Two upright 8 mm cheeks stand on the arm's boom and form a tower. They need tying together across their rear edges, which lie in one plane. Datum: the boom's middle plane and its axis.

The cheeks' inner faces are 25 mm from the middle. Each rear edge has M4 threads, 9 mm deep, 29 mm out, at 62 and 124 mm up. The boom's top is at 25 mm. A shaft through both cheeks at 152 mm up is pushed with up to 2,500 N at a point 94 mm outside the left cheek, so the pair mustn't lean sideways.

A small printed cable box also has to hang here, on the right: 34 to 58 mm out, 138 to 178 mm up, its back in the same plane. It has pilot holes for 2.9 mm screws 46 mm out, at 145 and 171 mm. Quantity: 50 a year.

Cheeks 8 mm thick are stiff in their own plane and soft sideways. A plate screwed across both rear edges works in shear and keeps them square, and 3 mm sheet is ample for that. It is laser-cut from 5052-H32 and painted.

Four 4.5 mm holes take the M4 screws. Each pair is 62 mm apart in height, which gives the joint its hold against leaning. The lower edge is at 50 mm, clear of the boom.

The same sheet carries the cable box. From 88 mm wide at the bottom it spreads to 116 mm at 138 mm up, and runs on to 178 mm, so it backs the whole box. Two 3.4 mm holes let the box's screws in from behind. The left ear has the same outline but carries nothing. Corners are rounded to 4 mm.

The model, in CadQuery:

```python
"""Tower plate."""

import cadquery as cq

SIDES = (1, -1)  # left, right
CLEAR = {2.9: 3.4, 3: 3.4, 4: 4.5, 4.2: 4.5, 5: 5.5, 6: 6.6, 6.3: 6.6, 8: 9, 10: 11}
SHEET, PLATE = 3, 8
BOOM = 50
CHEEK_X = BOOM / 2 + PLATE  # outer faces of the tower
TOWER_SCREWS = [(s * (CHEEK_X - PLATE / 2), z) for s in SIDES for z in (62, 124)]
TOWER_BOX_X, TOWER_BOX_Z = (-58, -CHEEK_X - 1), (138, 178)
TOWER_BOX_SCREWS = [(-46, 145), (-46, 171)]

half, (waist, top) = -TOWER_BOX_X[0], TOWER_BOX_Z
plate = (
    cq.Workplane("XZ")
    .polyline([(-44, 50), (44, 50), (half, waist), (half, top), (-half, top), (-half, waist)])
    .close()
    .extrude(SHEET)
    .edges("|Y")
    .fillet(4)
    .pushPoints(TOWER_SCREWS)
    .circle(CLEAR[4] / 2)
    .cutBlind(SHEET)
    .pushPoints(TOWER_BOX_SCREWS)
    .circle(CLEAR[2.9] / 2)
    .cutBlind(SHEET)
)

result = plate
```
